- Couples a drawn tube, 18 outside and 11 inside, to a splined spindle in a robot's forearm. One sits at each end of the tube.
- Datum: where the spindle's teeth begin, positive toward the tube.
- Spindle: ground seat Ø14.96 up to −9; 16 involute teeth of module 0.8, 20°, from 0 to 18, tips Ø14.4, cut 0.08 thin.
- A seal's face is at −21.
- All this turns inside another tube of 30 mm bore, at a different speed.
- 9.7 N m at peak, reversing. The hub must slide 1 mm as the forearm warms, and keep its own grease for years.
- The tube is joined for good, by heat.
- 800 a year.

Sliding under load wants hard teeth, and joining by heat wants soft steel, so the hub is long enough to have both. It is turned from 16MnCr5, Ø23 by 68 mm, then broached, case-hardened and ground at its mouth.

The Ø15 mouth runs on the spindle's ground seat and centres the hub. An O-ring in it keeps the grease in. At the other end the tube's 11 mm bore, narrower than the hub's 11.6, does the same.

The spline is broached right through, at full tooth thickness, so the play is the spindle's 0.08. On half of the 16 flanks, 1.4 high and 16.5 long, the peak of 1,490 N makes 8 MPa. The teeth run on 18 mm past the spindle; that neck stays soft and keeps the weld away from the case. The tube sits 14 mm deep in a Ø18.1 socket. The wall outside the teeth is 4.2 mm.

The part in CadQuery (millimetres):

```python
"""Twist hub. The brief's datum, where the spindle's teeth begin, is at z = 229; z points toward the tube."""

import math
import cadquery as cq


def polar(r, angle):
    return r * math.cos(math.radians(angle)), r * math.sin(math.radians(angle))


TWIST_SEAL = (15, 24, 7)
TWIST_SPLINE = (229, 247)
SPLINE_FLOAT = 1
RUN_OUT = 8
MODULE, TEETH = 0.8, 16
PILOT_L, SOCKET_PLAY, HUB_NECK = 10, 0.1, 18  # the neck runs on past the spindle and stays soft, to keep the weld from the case

d = 18
hub = 23
mouth = TWIST_SEAL[0]
bore = 11.6
socket = 14
groove = (2.1, 1.15)  # wide, deep

start = TWIST_SPLINE[0] - RUN_OUT - PILOT_L
teeth = (start + PILOT_L + SPLINE_FLOAT, TWIST_SPLINE[1] + HUB_NECK)
end = teeth[1] + socket


def half_tooth(r):
    """Half the angle that an involute tooth takes at this radius."""
    pitch = MODULE * TEETH / 2

    def roll(r):
        a = math.acos(min(1, pitch * math.cos(math.radians(20)) / r))
        return math.tan(a) - a

    return math.degrees(math.pi * MODULE / (4 * pitch) + roll(pitch) - roll(r))


def spline_bore():
    """The section that is broached through a hub: its spindle's involute teeth at their full thickness, with room over their tips."""
    pitch = MODULE * TEETH / 2
    root, tip = bore / 2 - 0.1, pitch + 1.15 * MODULE
    low = max(pitch * math.cos(math.radians(20)), root)

    def at(r, side, k):
        return polar(r, 360 * k / TEETH + side * half_tooth(r))

    section = cq.Workplane("XY", origin=(0, 0, teeth[0])).moveTo(*at(root, -1, 0))
    for k in range(TEETH):
        section = (
            section.lineTo(*at(low, -1, k))
            .threePointArc(at((low + pitch) / 2, -1, k), at(pitch, -1, k))
            .threePointArc(at((pitch + tip) / 2, -1, k), at(tip, -1, k))
            .threePointArc(at(tip, 0, k), at(tip, 1, k))
            .threePointArc(at((pitch + tip) / 2, 1, k), at(pitch, 1, k))
            .threePointArc(at((low + pitch) / 2, 1, k), at(low, 1, k))
            .lineTo(*at(root, 1, k))
            .threePointArc(at(root, 0, k + 0.5), at(root, -1, k + 1))
        )
    return section.close()


# The hub's outside, inside and groove, as (diameter, level) corners
outside = [(hub - 1, start), (hub, start + 0.5), (hub, end - 0.3), (hub - 0.6, end)]
inside = [
    (mouth + 1, start), (mouth, start + 0.5), (mouth, teeth[0]),
    (bore + 1, teeth[0]), (bore, teeth[0] + 0.5), (bore, teeth[1]),
    (d + SOCKET_PLAY, teeth[1]), (d + SOCKET_PLAY, end - 0.3), (d + SOCKET_PLAY + 0.6, end),
]
part = (
    cq.Workplane("XZ")
    .polyline([(diameter / 2, level) for diameter, level in [*outside, *reversed(inside)]])
    .close()
    .revolve(360, (0, 0), (0, 1))
)

ring_groove = (
    cq.Workplane("XY", origin=(0, 0, start + 3))
    .circle(mouth / 2 + groove[1])
    .circle(mouth / 2 - 0.5)
    .extrude(groove[0])
)

result = part.cut(ring_groove).cut(spline_bore().extrude(teeth[1] - teeth[0]))
```
